Two equal housings in a row lower a drone's hydrogen from 35 MPa to at most 1.8 MPa, and then to 0.4 MPa. Each holds a piston that shuts a gas jet. Datum: the face of the port above.

- Port above: M12 x 1, threaded to 9 deep, recess 13 across and 2 deep.
- Below, the housing must take the next unit's stud: M12 x 1, 7 long, with an O-ring of cord 1.5 in its undercut.
- Piston, put in from below: head 9.94 across and 6.5 long, stem 4.96, total length 25.9. It rests on the next unit's stud and rises 0.7 to shut. Its coned seat meets a jet of 1.2 when 0.4 beyond the piston's end.
- Spring: 9 across, 10.5 long when fitted, around the stem, pushing the head down.
- The spring's room must stay at outside pressure.
- Tightened to 14 N m; 200 a year.

If the outlet below is the same port as the inlet above, one housing serves both stages, and any unit can follow. So each has an M12 x 1 stud on top and an M12 x 1 port beneath, with a recess that opens in a 20 degree cone to lead the O-ring in.

Length follows from the piston. It needs 25.9 + 0.7 + 0.4 = 27 from the next stud's end to the jet, which makes the housing 31 from face to face. The spring bears on a step 7 below the upper face.

The jet is only 1.2, so 35 MPa push on the piston with no more than 40 N, and the first outlet can stay within its 1.8 MPa. The bores of 10 and 5 are reamed in one chucking, since both rings of one piston slide in them.

I turn it from 6061, 16 across, with 3 of wall round the piston. A 16 hexagon takes the spanner, and a 1 mm side hole lets the spring's room breathe.

The model, in build123d:

```python
"""Regulator stage."""

import math
from build123d import *

SEAL_DEEP = 2
PORT_FLARE, FLARE_ANGLE = 0.8, 20  # each recess opens in a cone, whose mouth is 0.2 wider than the ring on its stud
FLARE_DEEP = round(PORT_FLARE / 2 / math.tan(math.radians(FLARE_ANGLE)), 1)
STAGE_L, STAGE_D, STAGE_AF, STAGE_FLATS, STAGE_VENT_Z = 31, 16, 16, 5, -12
STAGE = [(15.6, -STAGE_L), (STAGE_D, 0.2 - STAGE_L), (STAGE_D, -15), (15.4, -15), (15.4, -14), (STAGE_D, -14), (STAGE_D, -STAGE_FLATS), (18.4, -STAGE_FLATS), (18.4, 0), (10.6, 0), (10.6, SEAL_DEEP), (12, SEAL_DEEP), (12, 6.5), (11, 7)]
STAGE_BORE = [(13 + PORT_FLARE, -STAGE_L), (13, FLARE_DEEP - STAGE_L), (13, SEAL_DEEP - STAGE_L), (12, SEAL_DEEP - STAGE_L), (12, -22.5), (11, -22.5), (11, -21), (10, -20.3),
              (10, -7), (5.8, -7), (5, -6.3), (5, 3), (1.2, 3), (1.2, 7)]


def lathe_section(outer, bore=()):
    """Half the section of a turned shape, in the XZ plane."""
    inner = list(bore)
    if not inner or inner[0][0] == 0:
        inner.insert(0, (0, outer[0][1]))
    if inner[-1][0] == 0:
        inner.append((0, outer[-1][1]))
    with BuildSketch(Plane.XZ) as half:
        Polygon(*[(d / 2, z) for d, z in outer + inner[::-1]], align=None)
    return half.sketch


def rod(at, way, d, length, mode=Mode.ADD):
    with Locations(Plane(at, z_dir=way).location):
        Cylinder(d / 2, length, align=(Align.CENTER, Align.CENTER, Align.MIN), mode=mode)


def hole(at, way, d, depth):
    rod(at, way, d, depth, Mode.SUBTRACT)


def hexagon_off(af, low, high):
    """Spanner flats on a turned collar."""
    with BuildSketch(Plane.XY.offset(low)) as waste:
        Circle(af)
        RegularPolygon(af / 2, 6, major_radius=False, mode=Mode.SUBTRACT)
    extrude(waste.sketch, amount=high - low, mode=Mode.SUBTRACT)


Y = Vector(0, 1, 0)

with BuildPart() as stage:
    revolve(lathe_section(STAGE, STAGE_BORE), Axis.Z)
    hexagon_off(STAGE_AF, -STAGE_FLATS, 0)
    hole((0, 0, STAGE_VENT_Z), Y, 1, 9)  # breathes the spring's room

result = stage.part
```
